Inside a drone's tailplane, this part joins two spars and passes the tail load, up to 1.5 kN up or down, into the fuselage. Take the front face of the rear spar's web as datum, on the centreline at mid-height. The rear spar is a channel open to the front, 22 mm high inside, with flanges reaching 13.5 mm forward; the front spar's flat web stands at 178.5 mm. Both webs have 5.2 mm holes 15.5 mm either side of the centreline. Tailplane skins lie 25.3 mm apart above and below. Four M6 screws clamp the skins and this part down on the fuselage, at 78.5 mm (±10 mm across) and 158.5 mm (±14 mm across). A hinge screw's head, 8.5 mm wide and 5 mm high, stands on the rear web 5 mm to the right. Annual quantity 2,000.

Four screws squeeze a hollow tailplane here, so the first job is to be solid between the skins. Without that, tightening them would crush the 1 mm sheet. I saw the block from 6061-T6 bar, 178.5 × 42 × 25 mm, and mill the rest.

The rear end is reduced by 1.6 mm at top and bottom over 15 mm, so it slides between the channel's flanges and meets the web. The front end butts flat on the other spar. Each end has two M5 threads, 12 mm deep, at 15.5 mm from the centreline. A 10 mm pocket, 6 mm deep, clears the hinge screw's head.

Metal is needed only at the ends, the sides and under the screws. Two windows, 44 and 60 mm long and 28 mm wide, take out about 0.2 kg of 0.5, which matters this far behind the balance point. They leave 7 mm side walls and a 21 mm bar round the rear pair of screws.

CAD program (CadQuery, mm):

```python
"""Tail block. The tailplane's centre rib: both spars are screwed to it, and four M6 screws hold it on the fuselage.
x runs forward, y to the left, z up from mid-height; the front face of the rear spar's web is at x = 111.5."""

import cadquery as cq

RIGHT, LEFT = -1, 1
SIDES = (RIGHT, LEFT)
HINGE_ARM = 18
ELEVATOR_X = 92
TAIL_SPARS = (ELEVATOR_X + HINGE_ARM, 290)
TAIL_SPAR = (15, 25, 1.5)
TAIL_BOLTS = [(x, s * y) for x, y in ((190, 10), (270, 14)) for s in SIDES]
ELEVATOR_HINGES = (-450, -5, 450)


def drill(d, depth, x, y, way, tap=None):
    """A hole that runs from (x, y, 0) along x, forward (1) or back (-1), and ends in the drill's point. tap: thread diameter and depth."""
    mouth = [(0, tap[0] / 2), (tap[1], tap[0] / 2), (tap[1], d / 2)] if tap else [(0, d / 2)]
    points = [(0, 0), *mouth, (depth, d / 2), (depth + 0.3 * d, 0)]
    return (
        cq.Workplane("XY", origin=(x, y, 0))
        .polyline([(way * u, v) for u, v in points])
        .close()
        .revolve(360, (0, 0), (1, 0))
    )


TAIL_BLOCK, TAIL_BLOCK_WIDE, TAIL_BLOCK_SCREWS = (TAIL_SPARS[0] + TAIL_SPAR[2], TAIL_SPARS[1]), 42, [s * 15.5 for s in SIDES]
TAIL_REBATE, TAIL_BLOCK_WINDOWS = TAIL_SPAR[2] + 0.1, ((157, 44), (230, 60))

half, top = TAIL_BLOCK_WIDE / 2, TAIL_SPAR[1] / 2
rear, front = TAIL_BLOCK
step, low = rear + TAIL_SPAR[0], top - TAIL_REBATE

packing = (
    cq.Workplane("XZ")
    .polyline([(rear, -low), (step, -low), (step, -top), (front, -top), (front, top), (step, top), (step, low), (rear, low)])
    .close()
    .extrude(half, both=True)
)

for x, long in TAIL_BLOCK_WINDOWS:
    packing = packing.cut(cq.Workplane("XY").box(long, 28, 2 * top).edges("|Z").fillet(9).translate((x, 0, 0)))

packing = packing.cut(cq.Workplane("XY").pushPoints(TAIL_BOLTS).circle(6.6 / 2).extrude(15, both=True))
packing = packing.cut(drill(10, 6, rear, ELEVATOR_HINGES[1], 1))
for x, way in ((rear, 1), (front, -1)):
    for y in TAIL_BLOCK_SCREWS:
        packing = packing.cut(drill(4.2, 14, x, y, way, tap=(5, 12)))

result = packing
```
